Two inserts per gripper, 8,000 a year, limit the air so that the jaws don't slam. Each sits at the bottom of an M5 port. From the port's floor, a 2.5 mm hole in aluminium runs 3.4 mm deeper and leads to a 1.5 mm duct; above the floor the port is 4.2 mm wide, and a hose fitting may come down to 1.5 mm from it. The insert must pass enough air at 6 bar to fill 3.1 cm³ in roughly 60 ms. It has to stay put when air at up to 8 bar flows either way, and the air may carry some moisture.

Filling 3.1 cm³ to 6 bar takes about 0.026 g of air. A 0.65 mm orifice passes some 0.44 g/s at that pressure, so filling takes about 60 ms; dead space will add to that, and the real time needs a test.

Drilling 0.65 mm through the whole 3.8 mm length would be slow and would break drills. A 1.2 mm bore from the inner end, 2.4 mm deep, leaves only about 1.3 mm for the small drill.

The shank is 2.56 mm across a knurl, which bites into the 2.5 mm hole and holds against flow from either side. A head, 3.8 mm wide and 0.8 mm high, stops on the port's floor and stays clear of the fitting. Stainless 303 resists moisture and turns cleanly, and every step is done in one set-up from bar.

The model, in CadQuery:

```python
"""Throttle."""

from math import radians, tan
import cadquery as cq

SEAT_EDGE = 0.2
THROTTLE_D, THROTTLE_L, THROTTLE_HEAD_D, THROTTLE_HEAD_H = 2.56, 3, 3.8, 0.8  # the shank is knurled
ORIFICE_D, THROTTLE_BORE_D, THROTTLE_BORE_L = 0.65, 1.2, 2.4


def cone(d, angle=140):
    """Height of a drill's point."""
    return d / 2 / tan(radians(angle / 2))


def turned(points):
    """A solid of revolution about Z from (diameter, z) corners."""
    return (
        cq.Workplane("XZ")
        .polyline([(d / 2, z) for d, z in points])
        .close()
        .revolve(360, (0, 0, 0), (0, 1, 0))
    )


end = THROTTLE_BORE_L - THROTTLE_L
throttle = (
    cq.Workplane("XY")
    .circle(THROTTLE_D / 2)
    .extrude(-THROTTLE_L)
    .faces("<Z")
    .edges()
    .chamfer(SEAT_EDGE)
    .union(cq.Workplane("XY").circle(THROTTLE_HEAD_D / 2).extrude(THROTTLE_HEAD_H))
    .cut(turned([(0, -THROTTLE_L), (THROTTLE_BORE_D, -THROTTLE_L), (THROTTLE_BORE_D, end), (0, end + cone(THROTTLE_BORE_D))]))
    .faces(">Z")
    .workplane(origin=(0, 0, 0))
    .hole(ORIFICE_D)
)

result = throttle
```
